Design the right half of a pipette controller's pistol-grip housing, 30,000 a year, which meets the left half on the seam plane and is wiped with 70% ethanol. From the upper button's flange centre, x forward along it and y up, it holds 16 mm buttons with 19 mm flanges at (0, 0) and (-7, -20.3), a pump with 21 x 19 mm plates at (-36, -72.6) leaning 16° forward, a 45 x 21.2 mm battery above (11.8, 36.7), tipped 5° forward, and a valve block, 5.2 mm right of the seam, with screw holes at (-24, 7.5) and (-17.5, -35). A nose screws on at x 60.8, from y 22.8 down, by a 34 x 2.5 mm thread that a 10 mm tongue of the cover completes; its 28.4 mm filter pushes up at y 12.9 with 25 N, and a pressed button pushes the valve block back with 20 N. It also holds a 25 mm thumbwheel at (-35.3, 33), 6.2 mm right of the seam, whose rim stands out on this side, and above it a 32 x 25 mm board at (-30.9, 39.2), both tipped 8° forward; a 7 x 25 mm lamp board at (41.4, 36.5), tipped like the battery; and a 7 mm charging socket at (-53.8, -71.6), leaning like the pump. The cover's hook and catch enter the top at (-46.8, 49.3) and (-30.8, 47.9).

The shell is a PC-PBT blend, injection moulded with 1.7 mm walls and pulled sideways. The button and nose openings lie on the seam, half in each shell, so they need no slides.

- **Nose:** half of the threaded ring is moulded on. Its end backs the filter from 13.3 to 14.2 mm radius, about 34 mm² on this side of the cover's tongue. Half of 25 N gives 0.4 MPa.
- **Valve block:** two 5.4 mm posts carry it. With the upper button pressed, the upper post takes 20 x 35 / 42.5 = 16.5 N. The push acts on the seam plane, about 14 mm from the post's root, and so bends it with at most some 15 MPa.
- **Seam:** a tongue 1.2 mm high and six screw posts that stand 1.2 mm past the seam locate the left half. Their 1.7 mm pilot holes are blind, so no screw shows on this side.
- **Inside:** 1.3 mm ribs, drafted 0.6°, form the button bulkheads, the pump's cradle and the battery bay.

CAD program (CadQuery, mm):

```python
"""Right shell. The origin lies on the seam, x forward, y left, z up; the upper button's flange centre is at (-2.1, 0, 99.5), and its axis leans up by 5 degrees."""

import math
import cadquery as cq

BODY = [(-42, 6.3, -32, 2.5, 1, 1, 3, 3), (-50, 9.6, -24.5, -0.1, 7, 7, 8, 8), (-56.5, 14.5, -17, 1, 14.5, 14.5, 14, 14),
        (-57, 23, -11.5, 12, 15.5, 15.5, 15, 14), (-55, 33, -9, 26, 15.5, 15.5, 15, 14), (-52, 37, -8, 32, 15.5, 15.5, 14, 14),
        (-46, 66, -2, 63, 15.5, 15.5, 14, 14), (-39, 98, 4.5, 97, 15.5, 15.5, 14, 14), (-37, 109, 7.5, 109, 15.5, 15.5, 14, 14),
        (-43, 117, 11.5, 117, 15.5, 16, 14, 17), (-51, 121.5, 25, 119.5, 15.5, 17, 12, 28), (-59, 124, 48, 123, 15.5, 18.5, 6, 34),
        (-62.5, 129.5, 54, 126, 16, 19, 4, 16), (-66.5, 138, 54, 131, 16.5, 19, 4, 12)]
TOP = 150.6  # the cover's flat top, on which the controller parks
HOOD = [(-71.6, 132.5, 80.2, 122.6, 17.1, 20.1, 3, 21), (-69.5, 142, 72, 139, 15.7, 17.5, 3, 18), (-68.8, 144.6, 69.8, 143.4, 15.2, 16.8, 3, 17.3),
        (-68.3, 146.7, 68, 146.6, 14.9, 16.3, 3, 16.8), (-65.3, 147.6, 65.5, 148, 13.5, 14.5, 3.5, 15), (-55, 149, 60.5, 150.1, 11.7, 11.7, 5, 12),
        (-31, 150.4, 55.5, 150.5, 10.6, 10.1, 6.7, 10.4), (-26, TOP, 54, TOP, 10.3, 9.8, 7, 10)]
WALL, RIB, DRAFT, SEAM = 1.7, 1.3, 0.6, 0.25
LIP = (0.9, 1.65)
LIP_H = 1.2
TILT, RAKE = 5, 11  # nose and buttons lean up; the grip leans back
RIM = [(-75, 134.8), (-20, 132.5)]
KNEE = 21.5  # behind the nose's axis
DECK_BACK, DECK_TOP = -64, 144.5
BAY_X, BAY_FLOOR, HATCH = 6.5, 137, (-28, 40)  # battery bay and the deck's opening over it
SCREWS = [(-23.5, 8), (-12.5, 53), (44.5, 140.5), (-58, 137.3), (-39.5, 57), (2, 117)]
POST_D = 4.6
PILOT_D = 1.7
SPIGOT = 1.2
HOOK_X, HOOK_W, HOOK_SLIDE = -53, 7, 2.5  # the cover's hook reaches under the deck from here
CATCH_X = -37
CATCH_W = 6
CATCH_DIP = 0.7
WINDOW_X = 34.5
COLLAR_R = 20
THREAD_D, PITCH, THREAD_DEPTH, THREAD_TOP, THREAD_PLAY = 34, 2.5, 0.7, -1.4, 0.15
RING_R, RING_L, TONGUE = 14.6, 7.2, 10
FILTER_Z = -12
FILTER_R = 14.2
DISC_T = 0.15
NECK = (16, 8)
BUTTON_D = 16
BUTTON_STEP = (-7, -20.3)
FLANGE_R = 9.5
BUTTON_KEY = 2
PLATE_Z = 5.2
VALVES = [(0, 0), BUTTON_STEP]
EARS = [(-24, 7.5), (-17.5, -35)]
PUMP_SIZE = (21, 19)
HEAD_TOP = 16.6
WHEEL_D = 25
WHEEL_T = 4.2
WHEEL_Y = -6.2
WHEEL_Z = -6.7
LUG_R, LUG_D, LUG_H, SWING = 9, 3, 2.2, 110  # the wheel's lug stops it short of the potentiometer's own ends
BOARD_X, BOARD_W, BOARD_T, LAMP_L = (-12.5, 19.5), 25, 1, 7
SLIDE_Y = 9
CARRIER_Z = -11.4
CARRIER_T = 1.4
TAB, HOLDER_W = (3.6, 27), 6.4  # the carrier's tabs lie in holders of both shells
PACK, JACK_BODY = (45, 21.2, 10.6), (7, 7, 8)  # two AAA cells; charging socket
PAD, PAD_FITTED, PUMP_PAD_Y = (14, 6, 3), 2.1, -2.3  # foam
SIDE = cq.Location(cq.Plane.named("XZ"))
NOSE = cq.Location((56.5, 0, 127.5), (0, 1, 0), -TILT)
VALVE = SIDE * cq.Location((-2.1, 99.5, 0), (0, 0, 1), TILT)
PUMP_OFF = 7  # the motor lies left of the seam
PUMP = SIDE * cq.Location((-31.6, 24, 0), (0, 0, 1), -RAKE) * cq.Location((0, 0, -PUMP_OFF))
JACK = SIDE * cq.Location((-49.5, 23.5, 0), (0, 0, 1), -RAKE)
BOARD = cq.Location((-39.8, 0, 136), (0, 1, 0), 3)
LAMP = cq.Location((WINDOW_X + 1.5, 0, 139.5))


def on_side(frame, x=0, y=0, z=0):
    """A point as the side view has it."""
    point = (frame * cq.Location((x, y, z))).toTuple()[0]
    return round(point[0], 3), round(point[2], 3)


def turned(*profile):
    """A profile of (radius, height) about the nose's axis."""
    return cq.Workplane(cq.Plane(NOSE * SIDE)).polyline(profile).close().revolve(360, (0, 0, 0), (0, 1, 0))


def thread(play, half_turns):
    """The nose's right-hand ridge; with play, the groove that it runs in, whose lower flank bears."""
    root, crest, tip = THREAD_D / 2 + 0.2, THREAD_D / 2 - THREAD_DEPTH - play, 0.15 - 0.75 * play
    helix = cq.Workplane(obj=cq.Wire.makeHelix(PITCH, PITCH / 2, THREAD_D / 2))
    half_turn = (
        cq.Workplane("XZ")
        .polyline([(root, -0.83 - play / 5), (root, 0.83 + 1.5 * play), (crest, tip + 1.5 * play), (crest, -tip - play / 5)])
        .close()
        .sweep(helix, isFrenet=True, transition="transformed")
        .val()
    )
    return [half_turn.moved(cq.Location((0, 0, THREAD_TOP - (k + 1) * PITCH / 2), (0, 0, 1), 180 * k)) for k in half_turns]


def section(bx, bz, fx, fz, back_half, front_half, back_depth, front_depth):
    back, front = cq.Vector(bx, 0, bz), cq.Vector(fx, 0, fz)
    ahead, arm = (front - back).normalized(), [(1, 1), (0.37, 0.94), (-0.285, 0.52)]
    arm += [(s, -y) for s, y in arm[::-1]]
    b = [back + ahead * (back_depth * s) + cq.Vector(0, back_half * y, 0) for s, y in arm]
    f = [front - ahead * (front_depth * s) - cq.Vector(0, front_half * y, 0) for s, y in arm]
    return cq.Wire.assembleEdges([cq.Edge.makeBezier(b), cq.Edge.makeLine(b[-1], f[0]), cq.Edge.makeBezier(f), cq.Edge.makeLine(f[-1], b[0])])


def inset(rows, depth):
    """The rows of the face that lies so deep under these."""
    out = []
    for a, row, b in zip([rows[0], *rows], rows, [*rows[1:], rows[-1]]):
        step = [v - u for u, v in zip(a, b)]
        back_step, front_step = cq.Vector(step[0], step[1], 0), cq.Vector(step[2], step[3], 0)
        back, front = back_step.normalized(), front_step.normalized()
        up = cq.Vector(row[1] - row[3], row[2] - row[0], 0).normalized()
        rises = up.dot(back_step), up.dot(front_step)
        moves = [-back.y, back.x, front.y, -front.x, *(r / math.hypot(r, s) for r, s in zip(rises, step[4:6])), back.dot(up), front.dot(up)]
        out.append([v - depth * m for v, m in zip(row, moves)])
    return out


def skin(rows, depth=0):
    """A smooth body; the rows are its control polygon, whose corners are cut."""
    while len(rows) < 40:
        rows = [rows[0], *[[u + (v - u) * t for u, v in zip(a, b)] for a, b in zip(rows, rows[1:]) for t in (0.25, 0.75)][1:-1], rows[-1]]
    return cq.Solid.makeLoft([section(*row) for row in inset(rows, depth)])


def under_rim(lift):
    knee, front = on_side(NOSE, -KNEE), on_side(NOSE, 30)
    return (
        cq.Workplane("XZ", origin=(0, 25, lift))
        .moveTo(*RIM[0])
        .threePointArc(RIM[1], knee)
        .lineTo(*front)
        .lineTo(front[0], -5)
        .lineTo(RIM[0][0], -5)
        .close()
        .extrude(50)
    )


def slab(*outline):
    """A side view drawn through the whole width, drafted from the seam."""
    half = cq.Workplane("XZ").polyline(outline).close().extrude(22, taper=DRAFT)
    return half.union(half.mirror("XZ"))


def nose_slab(back, front, low, high, draft=DRAFT):
    """A block in the nose's frame that widens from the seam by its draft."""
    half = ribs(NOSE * SIDE, 0, ((back + front) / 2, (low + high) / 2, front - back, high - low), end=22, draft=draft)
    return half.union(half.mirror("XZ"))


def housing(depth):
    """Grip and head up to the cover's edge, and the deck that rises inside the cover, so deep under their outside."""
    low, high = [1.4 * u - 0.4 * v for u, v in zip(HOOD[0], HOOD[3])], HOOD[3]
    rows = inset([(DECK_BACK - 2, *low[1:6], 5, low[7]), (DECK_BACK, *high[1:6], 5, high[7])], WALL + SEAM + depth)
    walls, top = cq.Solid.makeLoft([section(*row) for row in rows]), DECK_TOP - depth
    deck = (
        cq.Workplane(obj=walls)
        .intersect(slab((-75, top), (-75, 130), *[on_side(NOSE, x, 0, depth + 0.2 if depth else -4) for x in (-50, 30)], (85, top)))
        .cut(under_rim(0))
    )
    part = cq.Workplane(obj=skin(BODY, depth))
    if depth:
        part = part.cut(nose_slab(-COLLAR_R - 0.3 - depth, 40, -30, 30)).intersect(under_rim(-depth).union(walls))
    else:
        part = part.cut(cq.Workplane(cq.Plane(NOSE)).cylinder(30, COLLAR_R + 0.3)).intersect(under_rim(0))
    return part.union(deck).cut(nose_slab(-THREAD_D / 2 - 0.3 - depth, 40, -30, 0))


def ribs(frame, start, *places, end=20, draft=DRAFT):
    """Drafted blocks (x, y, length, height) or pins (x, y, diameter) in a side frame, from so far off the seam to end."""
    spread = 2 * abs(end - start) * math.tan(math.radians(draft))
    part = cq.Workplane()
    for x, y, *size in places:
        base = cq.Workplane(cq.Plane(frame * cq.Location((x, y, start))))
        if size[1:]:
            rib = base.rect(*size).workplane(offset=end - start).rect(*[s + spread for s in size])
        else:
            rib = base.circle(size[0] / 2).workplane(offset=end - start).circle((size[0] + spread) / 2)
        part = part.union(rib.loft(ruled=True))
    return part


def bore(frame, x, y, radius, length):
    """A cylinder along the frame's x, centred on the point."""
    return cq.Workplane(cq.Plane(frame * cq.Location((x, y, 0), (0, 1, 0), 90))).cylinder(length, radius)


def notches():
    """The openings that lie on the seam."""
    part = cq.Workplane()
    for x, y in VALVES:
        part = part.union(bore(VALVE, x + 7, y, BUTTON_D / 2 + 0.25, 16))
    return (
        part.union(ribs(VALVE, BUTTON_KEY / 2 + 0.2, *[(x + 1, y + FLANGE_R - 0.5, 6, 2.6) for x, y in VALVES], end=-1))
        .union(bore(JACK, -7, 0, 3.2, 8))  # charging socket
        .union(cq.Workplane(cq.Plane(NOSE * cq.Location((0, 0, -4)))).slot2D(*NECK).extrude(8))
        .union(ribs(SIDE, 12.7, (sum(HATCH) / 2, DECK_TOP, HATCH[1] - HATCH[0], 5), end=-1))
        .union(ribs(SIDE, HOOK_W / 2 + 0.3, (HOOK_X + (WALL + HOOK_SLIDE + 0.3) / 2, DECK_TOP, WALL + HOOK_SLIDE + 0.3, 5), end=-1))
        .union(ribs(SIDE, CATCH_W / 2 + 0.3, (CATCH_X + CATCH_DIP - 0.9, DECK_TOP, 2, 5), end=-1))
        .union(ribs(NOSE * SIDE, TONGUE / 2 + 0.3, (RING_R + 3.4, -1, 12, 21), end=-1))
    )


def groove():
    """It runs on for half a turn past the ridge's end, so that the collar seats."""
    return cq.Workplane().newObject([part.moved(NOSE) for part in thread(THREAD_PLAY, range(6))])


def lip():
    """The right shell's tongue along the seam."""
    reach = cq.Face.makeFromWires(cq.Wire.makePolygon([cq.Vector(x, 0, z) for x, z in ((-75, -5), (33, -5), (33, 126), (-75, 133))], close=True))
    outer, inner = (skin(BODY, depth) for depth in LIP)
    band = reach.intersect(outer).cut(inner)
    return cq.Workplane(obj=cq.Compound.makeCompound([cq.Solid.extrudeLinear(face, cq.Vector(0, LIP_H, 0)) for face in band.Faces()]))


def wheel_window():
    return cq.Workplane(cq.Plane(BOARD * cq.Location((0, WHEEL_Y, WHEEL_Z)))).cylinder(WHEEL_T + 0.8, WHEEL_D / 2 + 0.35)


def half_shell(inside):
    """What both shells share, drawn as the right one, with the ribs that are its own."""
    board = BOARD * cq.Location((0, 0, BOARD_T / 2)) * SIDE
    lamp = LAMP * cq.Location((0, 0, BOARD_T / 2)) * SIDE
    carrier = BOARD * cq.Location((0, 0, CARRIER_Z)) * SIDE
    bay = PACK[0] + 1 + RIB
    frame = (
        ribs(VALVE, 0, *[(x + RIB / 2 + 0.1, y, RIB, 2 * FLANGE_R + 1) for x, y in VALVES])  # button bulkheads
        .union(ribs(SIDE, 0, (BAY_X, BAY_FLOOR - RIB / 2, bay, RIB), *[(BAY_X + s * bay / 2, BAY_FLOOR + 1.5, RIB, 6) for s in (-1, 1)]))
        .union(ribs(SIDE, PACK[1] / 2 + PAD_FITTED, (BAY_X, BAY_FLOOR + 3, PAD[0], 7)))
        .union(ribs(board, BOARD_W / 2 - 1.5, *[(x, 0, 3.2, 4) for x in BOARD_X]))
        .cut(ribs(board, BOARD_W / 2 + 0.1, (sum(BOARD_X) / 2, 0, BOARD_X[1] - BOARD_X[0] + 0.3, BOARD_T + 0.2), end=0))
        .union(ribs(lamp, BOARD_W / 2 - 1.5, (0, 0, LAMP_L + 3, 4)))
        .cut(ribs(lamp, BOARD_W / 2 + 0.1, (0, 0, LAMP_L + 0.3, BOARD_T + 0.2), end=0))
        .union(ribs(carrier, SLIDE_Y + 2.2, (0, 0, HOLDER_W, 4)))
        .cut(ribs(carrier, TAB[1] / 2 + 0.1, (0, 0, TAB[0] + 0.2, CARRIER_T + 0.2), end=0))
        .union(ribs(JACK, 0, (0, 0, RIB, 11)))
        .union(ribs(JACK, 2.5, (-1.5, 0, 14, RIB)))
        .cut(ribs(JACK, JACK_BODY[2] / 2 + 0.1, (0, 0, JACK_BODY[0] + 0.2, JACK_BODY[1] + 0.2), end=-1))
        .union(inside)
        .intersect(housing(WALL / 2))
    )
    ring, end = THREAD_D / 2 - THREAD_PLAY, FILTER_Z + DISC_T + 2.15  # the ring's end backs the filter as a pipette is pushed in
    filter_room = turned(
        (0, 1), (RING_R, 1), (RING_R, 2 - RING_L), (FILTER_R - 0.9, end + 0.8), (FILTER_R - 0.9, end - 1), (0, end - 1)
    ).intersect(nose_slab(-20, 20, -12, 0.3, -DRAFT))
    return (
        housing(0)
        .union(turned((0, 0.3), (ring, 0.3), (ring, -RING_L), (ring - 1, -RING_L), (ring - 1.4, end), (0, end)))
        .cut(housing(WALL))
        .cut(filter_room)
        .intersect(cq.Workplane("XZ").rect(400, 400).extrude(50))
        .union(frame)
        .cut(notches())
    )


cradle, (length, height) = PUMP * cq.Location((0, 0, PUMP_OFF)), PUMP_SIZE
lug_x, lug_y = -LUG_R * math.sin(math.radians(SWING)), LUG_R * math.cos(math.radians(SWING))
inside = (
    ribs(cradle, 1, *[(s * length / 2, 0, 4, RIB) for s in (-1, 1)], *[(0, s * height / 2, RIB, 4) for s in (-1, 1)])
    .cut(ribs(cradle, HEAD_TOP - PUMP_OFF + 0.5, (0, 0, length + 0.25, height + 0.25), end=0))
    .union(ribs(cradle, HEAD_TOP - PUMP_OFF + PAD_FITTED, *[(x, PUMP_PAD_Y, RIB, PAD[1]) for x in (-4.5, 0, 4.5)]))
    .union(ribs(BOARD * SIDE, LUG_D / 2 - lug_y - WHEEL_Y, *[(s * lug_x, WHEEL_Z + WHEEL_T / 2 + LUG_H, 1.5, 3.2) for s in (-1, 1)]))  # the wheel's stops
    .union(ribs(SIDE, -SPIGOT, *[(*place, POST_D) for place in SCREWS]))
    .union(ribs(VALVE, PLATE_Z, *[(*place, POST_D + 0.8) for place in EARS]))
)
shell = (
    half_shell(inside)
    .union(lip().cut(notches()))
    .cut(wheel_window())
    .cut(groove())
    .cut(ribs(SIDE, 11.5, *[(*place, PILOT_D) for place in SCREWS], end=-SPIGOT))
    .cut(ribs(VALVE, 12.5, *[(*place, PILOT_D) for place in EARS], end=PLATE_Z))
)

result = shell
```
